Outer half of a toy puppy's front left leg, with a paw over a driven ball wheel. Datum: the leg's swing axis and the toy's centre plane; X down, Y back, Z outward, in mm.
- Inner half: the seam lies at Z 40 down to X 8, rises to Z 50 at X 42, and stays there. Screws come outward at (X 0, Y ±6.3), from Z 35.5 to 41.2, and at (18.5, 2.5) and (47.6, −33), reaching 4 to 5 past the seam.
- Wheel: diameter 33, centre (63.5, −21, 50). Its 3 mm axle ends at Z 68. The wheel's outer pole, at Z 65.7, has a socket 6.6 wide with its floor at Z 60.7.
- Gear motor: 12 wide, outer face at Z 50.5, lying 17.4 to 41.4 from the axle, up and back at 30° from plumb. It must not lift.
- Nothing beyond Z 80.
- The wheel must stay in when 90 N pull the paw outward.
- Indoors; 100,000 a year.

Keeping the wheel in decides the paw. A plain hole in the wall would let go of the axle as soon as the hood bends. Instead a 6 mm boss reaches 4.85 mm into the wheel's socket, and the axle lies 7 mm deep in its 3.15 mm bore. By my estimate 90 N open the hood by about 6 mm, which still leaves 1 mm; that is to be tested. The bore is blind, so the outside stays closed.

The hood is part of a sphere of 20 mm radius, centred 1.5 mm above the axle, with a 2 mm wall. Its wall clears the wheel by 1.4 to 3 mm. The screw boss at (47.6, −33) comes closer, to 0.3 mm from the wheel's rim at the seam; the axle's play in its bore takes up to 0.08 mm of that.

Two ribs end at Z 50.5 and hold the motor down once the leg is closed. All screws come from the inner half into 1.8 mm holes, so none shows outside. The bolt, link and knee are ornament. I mould it in ABS, and everything draws along Z.

CAD program (CadQuery, mm):

```python
"""Front left outer shell."""

import math
import cadquery as cq

SHOULDER = (3, 0, 80)
TRACK, WHEEL_R = 100, 16.5
WALL = 2
DRAFT = 0.7
PLAY = 0.15
SHORT_SCREW = 6.5
PILOT_D = 1.8
BOSS_D = 4.6
RELIEF = 0.5  # how far panels and ribs stand out of a shell
FRONT_ROWS = [(-17.5, 0, 0, 40, 40, 2.8, 2, 40), (-12, -12.7, 12.7, 24, 52.5, 2.8, 2, 40), (0, -17.5, 17.5, 19, 55, 2.7, 2, 40),
              (12, -13.5, 17, 26, 55.5, 2.8, 2.4, 41), (24, -9.5, 15, 34.5, 56, 2.9, 3, 44.5), (33, -13, 11.5, 36, 56.5, 2.8, 3.4, 47.5),
              (43, -20.5, 3, 36, 57.5, 2.8, 3.8, 50), (55, -28, -4.5, 37.5, 59, 2.8, 3.8, 50)]
LEG_FACE, MID = 33.5, TRACK / 2  # the hub's inner face; the wheel's middle plane
LEG_SEAM = [(-40, 40), (8, 40), (42, MID), (110, MID)]  # X, Z
HOOD_R, HOOD_LIFT = 20, 1.5
HOOD_EDGE = [(-11, -25), (-10, -11), (-8.6, -6.7), (-5, -4.7), (0, -4.1), (3.5, -2.2), (4.1, 1.5), (2.5, 5.2), (-0.3, 11), (1, 25)]  # from the axle
ARC_CENTRE, ARC_RADII = (-3, 2.5), (8.5, 11.8)  # the raised band on the hood, from the axle
TOE, TOE_D, TOE_L, TOE_SEAT = (-15.9, -12), 6.2, 5.8, 2.1
TRIM_Z, NUT_D, NUT_HEX, BAR_W, KNEE_D, KNEE_Z = 56.8, 14.4, 8.6, 7.6, 14, 58.5  # the mock bolt, link and knee
LEG = dict(axle=(SHOULDER[2] - WHEEL_R, -21), nut=(-9.3, -0.8), bar_end=(14.5, 1.7), knee=(27.4, 0), screw=(18.5, 2.5),
           rib=[(-2.2, -5.8), (1.1, -6), (7.7, -10), (16, -9.5), (17, -16)], rib_across=(0.7, 0.8), shin_pad=((36, -14), (44, -20)))
AXLE_L = 36
AXLE_BORE = 3.15
WHEEL_HUB_D = 6
POLE_FLOOR = 10.7
COUPLER_HOLE_R = 6.3
N20_H = 10
N20_GEARS = 9
N20_L = 24
N20_LEAN, N20_OUT, N20_IN = 30, 17.4, 4.5  # from plumb; its front from the axle; inboard of the tread
BOTH = (1, -1)
UP, DOWN = (0, 0, 1), (0, 0, -1)


def running(steps):
    """The distance run at the start and after each step."""
    run = [0]
    for step in steps:
        run.append(run[-1] + step)
    return run


def passed(run, s):
    """How many marks of a run lie at or before s."""
    return sum(mark <= s for mark in run)


def section(row, count):
    """Evenly spaced points on the upper half of a row's outline, which leans in from its widest line for draft."""
    x, y0, y1, _, z1, power, _, mid = row
    fine = []
    for k in range(241):
        turn = math.pi * k / 240
        c, s = math.cos(turn), round(math.sin(turn), 9)
        reach = (abs(c) ** power + abs(s) ** power) ** (-1 / power)
        lean = 1 - 0.03 * abs(s) * reach
        fine.append(cq.Vector(x, (y0 + y1) / 2 + (y1 - y0) / 2 * c * reach * lean, mid + (z1 - mid) * abs(s) * reach))
    run = running((b - a).Length for a, b in zip(fine, fine[1:]))
    points = []
    for k in range(count + 1):
        s = run[-1] * k / count
        i = min(passed(run, s), 240)
        points.append(fine[i - 1] + (fine[i] - fine[i - 1]) * ((s - run[i - 1]) / (run[i] - run[i - 1])))
    return points


def even(rows, count):
    """Rows at even steps on a cubic spline through the given ones. An end row without width closes the body round."""
    steps = [math.hypot(b[0] - a[0], math.dist(a[1:5], b[1:5]) / 2) for a, b in zip(rows, rows[1:])]
    rates = [[(v - u) / h for u, v in zip(a, b)] for a, b, h in zip(rows, rows[1:], steps)]
    slopes, tips = [*rates, rates[-1]], [row[1] == row[2] for row in (rows[0], rows[-1])]
    for _ in range(30):
        for k in range(1, len(steps)):
            g, h = steps[k - 1], steps[k]
            slopes[k] = [(3 * (h * p + g * q) - h * u - g * v) / (2 * (g + h)) for p, q, u, v in zip(rates[k - 1], rates[k], slopes[k - 1], slopes[k + 1])]
        for k, near, tip in zip((0, -1), (1, -2), tips):
            slopes[k] = [0 if tip and i in (0, 5, 6, 7) else (3 * p - u) / 2 for i, (p, u) in enumerate(zip(rates[k], slopes[near]))]
    run, out = running(steps), []
    first, last = 1.8 * tips[0], run[-1] - 1.8 * tips[1]
    for i in range(count):
        s = first + (last - first) * i / (count - 1)
        k = min(passed(run, s), len(steps)) - 1
        t, h = (s - run[k]) / steps[k], steps[k]
        out.append([(1 + 2 * t) * (1 - t) ** 2 * a + t * (1 - t) ** 2 * h * p + t * t * (3 - 2 * t) * b + t * t * (t - 1) * h * q
                    for a, b, p, q in zip(rows[k], rows[k + 1], slopes[k], slopes[k + 1])])
    return out


def rings(rows, inset, skirt):
    """The sections of a half body, moved inward by inset. It runs on past its rim by skirt."""
    count, stations = 14, min(3 * len(rows), 26)
    grid, out = [section(row, count) for row in even(rows, stations)], []
    for i, ring in enumerate(grid):
        points = []
        for j, p in enumerate(ring):
            along = grid[min(i + 1, stations - 1)][j] - grid[max(i - 1, 0)][j]
            across = cq.Vector(0, 0, -1 if j else 1) if j in (0, count) else ring[j + 1] - ring[j - 1]
            outward = across.cross(along).normalized()
            points.append(p - outward * inset - cq.Vector(0, 0, skirt * (2 * j / count - 1) ** 6))
        if i in (0, stations - 1):
            x = sum(p.x for p in points) / len(points)
            points = [cq.Vector(x, p.y, p.z) for p in points]
        out.append(points)
    return out


def hull(rows, inset=0, skirt=0):
    """The upper half of the smooth solid through rows, above the widest line."""
    wires = []
    for points in rings(rows, inset, skirt):
        curve = cq.Edge.makeSpline(points, parameters=list(range(len(points))))
        wires.append(cq.Wire.assembleEdges([curve, cq.Edge.makeLine(points[-1], points[0])]))
    return cq.Workplane(obj=cq.Solid.makeLoft(wires))


def post(at, way, length, d, taper=DRAFT):
    """A boss, pin or hole: d across at its start, widening by taper along way."""
    return cq.Solid.makeCone(d / 2, d / 2 + length * math.tan(math.radians(taper)), length, cq.Vector(at), cq.Vector(way))


def pilot(at, way, depth):
    """The cored hole for a thread-forming screw."""
    return post(cq.Vector(at) - cq.Vector(way) * 0.1, way, depth + 0.1, PILOT_D, -0.55)


def lead_in(at, way, d):
    """A chamfer of 0.3 at the mouth of a bore that runs along way."""
    return post(cq.Vector(at) - cq.Vector(way) * 0.1, way, 0.5, d + 0.8, -45)


def group(solids):
    return cq.Workplane().newObject(solids)


def prism(points, z0, z1):
    """A polygon drawn from z0 to z1."""
    return cq.Workplane("XY", origin=(0, 0, z0)).polyline(points).close().extrude(z1 - z0)


def polar(r, angle):
    return r * math.cos(math.radians(angle)), r * math.sin(math.radians(angle))


HUB_SCREWS = [(0, s * COUPLER_HOLE_R) for s in BOTH]


def seam_z(x):
    (x0, z0), (x1, z1) = LEG_SEAM[1:3]
    return z0 + (z1 - z0) * min(max((x - x0) / (x1 - x0), 0), 1)


def past_seam():
    """All that lies on the other shell's side of a leg's seam."""
    line = [*LEG_SEAM, (LEG_SEAM[-1][0], MID - 60), (LEG_SEAM[0][0], MID - 60)]
    return cq.Workplane("XZ").polyline(line).close().extrude(80, both=True)


def from_axle(point):
    return LEG["axle"][0] + point[0], LEG["axle"][1] + point[1]


def hood(inset):
    centre = (*from_axle((-HOOD_LIFT, 0)), MID)
    return cq.Workplane(cq.Plane(centre, (0, 0, -1), (*polar(1, 160), 0))).sphere(HOOD_R - inset)


def leg_body(inset, skirt=1):
    """The outer half of a leg with its paw hood, solid."""
    return hull(FRONT_ROWS, inset, skirt).union(hood(inset))


def wheel_opening():
    outline = (
        cq.Workplane("XY", origin=(0, 0, MID - 3))
        .spline([from_axle(p) for p in HOOD_EDGE])
        .lineTo(*from_axle((30, 25)))
        .lineTo(*from_axle((30, -25)))
        .close()
        .val()
    )
    face = cq.Face.makeFromWires(outline)
    return cq.Workplane(obj=cq.Solid.extrudeLinear(face, cq.Vector(-0.02, 0, 1) * 30))


def stroke(a, b, width, z0, z1, taper=DRAFT):
    """A bar with round ends from a to b, its flat face at z0."""
    length, r = math.dist(a, b) + width, width / 2 - 0.05
    grow = abs(z1 - z0) * math.tan(math.radians(taper))
    start = cq.Sketch().rect(length, width).vertices().fillet(r)
    end = cq.Sketch().rect(length + 2 * grow, width + 2 * grow).vertices().fillet(r + grow)
    plane = cq.Plane(((a[0] + b[0]) / 2, (a[1] + b[1]) / 2, z0), (b[0] - a[0], b[1] - a[1], 0), (0, 0, 1))
    return cq.Workplane(plane).placeSketch(start, end.moved(cq.Location(cq.Vector(0, 0, z1 - z0)))).loft(ruled=True)


def hood_band():
    inner, outer = ARC_RADII
    return (
        cq.Workplane("XZ", origin=(*from_axle(ARC_CENTRE), 0))
        .polyline([(inner, MID + 8), (outer, MID + 8), (outer - 0.2, MID + 22), (inner + 0.2, MID + 22)])
        .close()
        .revolve(360, (0, 0, 0), (0, 1, 0))
        .intersect(prism([from_axle(p) for p in ((-20, -20), (-13, -20), (-7.5, 0), (-1.5, 20), (-20, 20))], MID, MID + 30))
        .intersect(hood(-0.7))
    )


def thigh_rib():
    line, (u, v) = LEG["rib"], LEG["rib_across"]
    outline = [(x - u, y - v) for x, y in line] + [(x + u, y + v) for x, y in line[::-1]]
    return hull(FRONT_ROWS, -RELIEF, 1.5).intersect(prism(outline, 44, 65))


def motor_pads():
    """Two ribs over the motor, which widen toward the shell."""
    height = 25 - N20_H / 2
    grow = height * math.tan(math.radians(DRAFT))
    return (
        cq.Workplane(cq.Plane((*LEG["axle"], MID - N20_IN + 25), (*polar(1, 180 - N20_LEAN), 0), DOWN))  # X runs from the axle up the shin
        .pushPoints([(N20_OUT + x, 0) for x in (N20_GEARS - 0.5, N20_L - 3)])
        .rect(1.2 + 2 * grow, 6 + 2 * grow)
        .extrude(height, taper=DRAFT)
    )


def outer_shell():
    nut, knee, bar_end, screw = LEG["nut"], LEG["knee"], LEG["bar_end"], LEG["screw"]
    bosses = [((*at, LEG_FACE + WALL), 17) for at in HUB_SCREWS] + [((*screw, seam_z(screw[0])), 9.5)]
    axle, toe = (*LEG["axle"], MID + POLE_FLOOR + PLAY), from_axle(TOE)

    room = (
        leg_body(WALL, 2)
        .union(group([post((*nut, TRIM_Z - 3), DOWN, 14, NUT_D - 2 * WALL), post((*knee, KNEE_Z - 3.6), DOWN, 9, KNEE_D - 2 * WALL)]))
        .cut(group([*(post(at, UP, 30, BOSS_D) for at, _ in bosses), post(axle, UP, HOOD_R - POLE_FLOOR, WHEEL_HUB_D),
                    post((*toe, MID + 10), DOWN, 13, BOSS_D + 1.4)]))
        .cut(motor_pads())
    )

    shell = (
        leg_body(0)
        .union(thigh_rib())
        .union(hood_band())
        # What stands out across the seam: the boss of the toe screw, and a pad on the front shin.
        .union(group([post((*toe, MID + TOE_L), DOWN, TOE_L + 1, TOE_D, 2)]))
        .union(stroke(*LEG["shin_pad"], 3.6, MID - 1 + 4.5, MID - 1 - 3, 3))
        .union(group([post((*nut, TRIM_Z), DOWN, 14, NUT_D, 2), post((*knee, KNEE_Z), DOWN, 9, KNEE_D, 3)]))
        .union(stroke(nut, bar_end, BAR_W, TRIM_Z - 0.1, TRIM_Z - 7, 3))
        .cut(past_seam())
        .cut(room)
        .cut(wheel_opening())
        .union(group([post(at, UP, 7, BOSS_D) for at, _ in bosses]))
    )

    start = cq.Vector(*nut) + (cq.Vector(*bar_end) - cq.Vector(*nut)).normalized() * (NUT_D / 2 + 2.3)
    hexagon = (
        cq.Workplane("XY", origin=(*nut, TRIM_Z - 1.3))
        .transformed(rotate=(0, 0, 12))
        .polygon(6, 2 * NUT_HEX / math.sqrt(3))
        .extrude(2.3)
    )
    return (
        shell.cut(hexagon)
        .cut(group([post((*knee, KNEE_Z - 2), UP, 3, 5.5, 30)]))
        .cut(stroke((start.x, start.y), bar_end, BAR_W - 3.6, TRIM_Z - 0.8, TRIM_Z + 1))
        .cut(group([*(pilot(at, UP, depth) for at, depth in bosses), pilot((*toe, MID), UP, SHORT_SCREW - TOE_SEAT + 0.5)]))
        .cut(group([post((*axle[:2], MID + AXLE_L / 2 + PLAY), DOWN, HOOD_R - POLE_FLOOR, AXLE_BORE, 0.55), lead_in(axle, UP, AXLE_BORE)]))
    )


result = outer_shell()
```
